- Passes the turning and bending of a robot's forearm from a steel shaft into the forearm's shell.
- Datum: the shaft's axis, and the point where its square begins.
- Shaft: 12 mm square from 0 to 31 mm, with corners turned to 15 mm. A groove 10.5 mm in diameter runs from 13 to 18 mm.
- Cables come out of the shaft's hollow end and run on forward.
- Forearm: two nylon halves that part on a plane through the axis, 45 mm wide and 40 mm high outside. They start 2.2 mm behind the datum.
- Torque: 7.6 N m rated, 18.6 N m at peak. Bending: about 10 N m with a 3 kg load in the hand.
- No play may develop, as it would show at the fingertips.
- Dry indoor use; 200 a year.

Nylon right on a 12 mm square would creep and work loose, so the hub's job is to enlarge the contact. I mill a block of 6061, 36 × 35 × 18 mm, which leaves 11 mm of forearm above and below. Over its broad faces the peak torque presses with about 18,600 / (2/3 × 36 × 17.5²) = 2.5 MPa.

The bore is drilled 12 mm and broached to a 12.04 mm square. It goes right through, so the cables pass. Retaining compound takes up the 0.04 mm, and an M4 set screw from one edge enters the shaft's groove and stops the hub sliding off.

Four 3.4 mm holes, 26 × 27 mm apart, let M3 screws run from one forearm half through the hub to the other and clamp both onto its faces. The corners have a 3 mm radius, which a cutter can match in the shell's pocket.

CAD program (CadQuery, mm):

```python
"""Forearm hub. Takes the roll shaft's square in metal, and spreads its torque and bending over the forearm's nylon.

The origin lies on the shaft's axis in the hub's middle, 18 mm forward of where the square begins; x points forward.
"""

import cadquery as cq

ROLL_FLATS = 82
ROLL_AF = 12
ROLL_GROOVE = (95, 100, 10.5)
ROLL_HUB = (36, 35, 18)
ROLL_HUB_R = 3
ROLL_HUB_PITCH = (26, 27)
CLEARANCE = {2: 2.4, 2.5: 2.9, 3: 3.4, 4: 4.5, 5: 5.5}

ROLL_HUB_X, ROLL_SQUARE = ROLL_FLATS + ROLL_HUB[0] / 2, ROLL_AF + 0.04
ROLL_SET_X = sum(ROLL_GROOVE[:2]) / 2 - ROLL_HUB_X

hub = (
    cq.Workplane("XY")
    .box(*ROLL_HUB)
    .edges("|Z")
    .fillet(ROLL_HUB_R)
    .faces("|Z")
    .edges()
    .chamfer(0.5)
)

# Square for the shaft, with a countersunk mouth
hub = hub.cut(cq.Workplane("XY").box(ROLL_HUB[0], ROLL_SQUARE, ROLL_SQUARE))
sink = cq.Solid.makeCone(
    (ROLL_AF + 1) / 2, ROLL_AF / 2, 0.5, cq.Vector(-ROLL_HUB[0] / 2, 0, 0), cq.Vector(1, 0, 0)
)
hub = hub.cut(cq.Workplane(obj=sink))

# Clearance holes for the M3 screws
hub = (
    hub.faces(">Z")
    .workplane(origin=(0, 0, 0))
    .rect(*ROLL_HUB_PITCH, forConstruction=True)
    .vertices()
    .hole(CLEARANCE[3])
)

# M4 set screw; the thread is plain, at its major diameter
set_screw = (
    cq.Workplane("XZ", origin=(ROLL_SET_X, ROLL_HUB[1] / 2, 0))
    .circle(4 / 2)
    .extrude((ROLL_HUB[1] - ROLL_AF) / 2 + 1)
)

result = hub.cut(set_screw)
```
